- Upright shear web of a detachable wing panel, between two carbon spar caps.
- Datum: the panel's inner end, on the chord plane; distances run outboard. Length available: 1,110.
- Inner faces of the caps, lower and upper, at mid-width: -7.8 and +29.9 at the inner end, -3.5 and +16.4 at the tip, straight between. The upper one rises aft by 1 in 10, the lower one by 1 in 25.
- Ribs cross it at 3, 120, 246, 355, 500, 650, 800, 960 and 1,108. They are 6, 4, 6, 3, 3, 3, 3, 3 and 4 thick, and slotted from below to a height of 9.9 at the inner end, falling with the chord to 5.8 at the tip.
- A joining tube beside the web ends at the third rib and presses down there with 820 N in a 4 g gust. Shear is about 520 N inboard of it, and 300 N outboard, falling to nothing at the tip.
- 120 a year.

The web keeps the caps apart and carries shear. Its weakest place is the slot for the third rib, where 15.5 mm of height remains. In 6 mm birch plywood, 520 N there is 5.6 MPa on average and 8.4 at the peak. Such plywood bears about 9.5 in panel shear, so this is acceptable in the 4 g gust, but with little to spare; the glued ribs help. The thickness also gives the caps a useful glue edge.

It is laser-cut as one tapered strip, about 37 high at the inner end and 19 at the tip. The edges stop just short of the caps, so that the sloping upper cap does not ride on a corner.

Seven slots, open at the top, and a step at each end meet the ribs' own slots. The ribs drop in from above, and the seven in slots stand at their stations without a jig. The first and the last are held against their steps, flush with the web's ends, until the glue has set.

Eleven holes, 12 mm shrinking to 8, lighten the outer part. None lies inboard of the third rib, where the joining tube loads the web hardest.

The part in build123d (millimetres):

```python
"""Panel web. Y runs outboard from the aircraft's middle, so the panel's inner end, the brief's datum, lies at Y = 630; Z is up from the chord plane."""

import math
from build123d import *

SPAN = 3600
BOND = 0.1  # glue line
SEAM = 0.09  # each skin and shell stops this short of its parting plane
PLY = 4  # frames, bulkheads and loaded ribs
THIN_PLY = 3  # trays and light ribs
THICK_PLY = 6  # main webs, the ribs at the joints and the bolts, firewall and longerons
ROOT_CHORD, JOINT_CHORD, TIP_CHORD = 380, 334, 197
JOINT_X = 630  # the outer panels plug on here
TIP_X = SPAN / 2 - 60
SKIN = 0.9
FOIL_THICK, FOIL_CAMBER, FOIL_CREST = 0.135, 0.037, 0.42  # the upper face
FOIL_BELLY = 0.042  # slope of the lower face, flat aft of the quarter chord
TRAILING_EDGE = 0.7  # each skin's share of the blunt edge
CENTRE_CAP, PANEL_CAP = (16, 3), (12, 2)  # carbon spar caps
WEB_SPLIT = 11  # the slots of ribs and web meet at 0.9 of this height at the inner end, and lower as the chord shrinks
PANEL_RIBS = {"Root rib": (JOINT_X + THICK_PLY / 2, THICK_PLY), "Joiner rib": (750, PLY), "Joiner end rib": (876, THICK_PLY), "Aileron rib": (985, THIN_PLY), "Panel rib A": (1130, THIN_PLY),
              "Panel rib B": (1280, THIN_PLY), "Panel rib C": (1430, THIN_PLY), "Panel rib D": (1590, THIN_PLY), "Tip rib": (TIP_X - PLY / 2, PLY)}


def solve(rising, low, high):
    """Where a rising function is zero."""
    for _ in range(26):
        middle = (low + high) / 2
        low, high = (low, middle) if rising(middle) > 0 else (middle, high)
    return (low + high) / 2


def outline(*runs):
    """A face bounded by runs of points: arcs through each run, and straight lines from run to run."""
    runs, edges = [[Vector(*p) for p in run] for run in runs], []
    for run, after in zip(runs, runs[1:] + runs[:1]):
        for a, b, c in zip(run[::2], run[1::2], run[2::2]):
            straight = (b - a).cross((c - a).normalized()).length < 0.015
            edges.append(Edge.make_line(a, c) if straight else Edge.make_three_point_arc(a, b, c))
        if (run[-1] - after[0]).length > 1e-6:
            edges.append(Edge.make_line(run[-1], after[0]))
    face = Face(Wire(edges))
    return face if face.normal_at().Z > 0 else -face


def patch(u, v):
    return outline(*[[p] for p in ((u[0], v[0]), (u[1], v[0]), (u[1], v[1]), (u[0], v[1]))])


def chord(x):
    x = abs(x)
    if x <= JOINT_X:
        return ROOT_CHORD + (JOINT_CHORD - ROOT_CHORD) * x / JOINT_X
    return JOINT_CHORD + (TIP_CHORD - JOINT_CHORD) * (x - JOINT_X) / (TIP_X - JOINT_X)


def naca(s):
    """Half the thickness of a four-digit section of unit chord and thickness."""
    return 5 * (0.2969 * math.sqrt(s) - 0.126 * s - 0.3516 * s**2 + 0.2843 * s**3 - 0.1036 * s**4)


def under(curve, u, depth):
    """The point at depth under a curve that rises from the leading edge and runs aft."""
    (y, z), (y0, z0), (y1, z1) = curve(u), curve(max(u - 1e-5, 0)), curve(u + 1e-5)
    step = math.hypot(y1 - y0, z1 - z0)
    return y + depth * (z1 - z0) / step, z - depth * (y1 - y0) / step


def foil(c, u, side, depth=0):
    """(y, z) on or under the upper (1) or lower (-1) face of the section of chord c; u squared is the share of the chord."""
    def face(u):
        s = u * u
        if side > 0:
            high = FOIL_THICK * naca(s) + FOIL_CAMBER * (1 - ((s - FOIL_CREST) / (FOIL_CREST if s < FOIL_CREST else 1 - FOIL_CREST)) ** 2)
        else:
            high = FOIL_BELLY * (1 - s) * math.sqrt(1 - max(1 - 4 * s, 0) ** 4)
        return c * (s - 0.25), c * high + TRAILING_EDGE * s + SEAM

    y, z = under(face, u, depth)
    return y, side * z


def wing_z(x, y, side, depth=0):
    c = chord(x)
    return foil(c, solve(lambda u: foil(c, u, side, depth)[0] - y, 0, 1), side, depth)[1]


def cap_faces(x, centre):
    """Heights of the middles of the lower cap's underside and of the upper cap's top, which lie against the skins."""
    half = (CENTRE_CAP if centre else PANEL_CAP)[0] / 2
    ends = (0, JOINT_X) if centre else (JOINT_X, TIP_X)
    root, tip = ([sum(wing_z(end, y, side, SKIN + BOND) for y in (-half, half)) / 2 for side in (-1, 1)] for end in ends)
    return tuple(a + (b - a) * (abs(x) - ends[0]) / (ends[1] - ends[0]) for a, b in zip(root, tip))


CAP_SLOPE = [(wing_z(JOINT_X, 5, side) - wing_z(JOINT_X, -5, side)) / 10 for side in (-1, 1)]  # of the lower and the upper skin, rising aft


def between_caps(x, centre, width):
    """Heights between which a piece of that width lies clear of the caps."""
    inset = (CENTRE_CAP if centre else PANEL_CAP)[1] + BOND
    low, high = cap_faces(x, centre)
    return low + inset + CAP_SLOPE[0] * width / 2, high - inset - CAP_SLOPE[1] * width / 2


def web_split(x):
    return WEB_SPLIT * min(chord(x) / JOINT_CHORD, 1) * 0.9


def web(edges, thick, ribs, split, holes=()):
    """A spanwise web, its length along Y: edges are (station, low, high); it is slotted from above for the ribs."""
    with BuildPart() as piece:
        with BuildSketch(Plane.YZ):
            add(outline(*[[(x, low)] for x, low, _ in edges], *[[(x, high)] for x, _, high in edges[::-1]]))
            for x, rib_t in ribs:
                add(patch((x - rib_t / 2 - BOND, x + rib_t / 2 + BOND), (split(x) - BOND, 60)), mode=Mode.SUBTRACT)
            for x, z, d in holes:
                with Locations((x, z)):
                    Circle(d / 2, mode=Mode.SUBTRACT)
        extrude(amount=thick / 2, both=True)
    return piece.part


edges = [(x, *between_caps(x, False, THICK_PLY)) for x in (JOINT_X, TIP_X)]
holes = [(x, sum(cap_faces(x, False)) / 2, round(0.04 * chord(x))) for x in (930, *[rib_x - way for rib_x in (1130, 1280, 1430, 1590, TIP_X) for way in (45, 105)])]

result = web(edges, THICK_PLY, PANEL_RIBS.values(), web_split, holes)
```
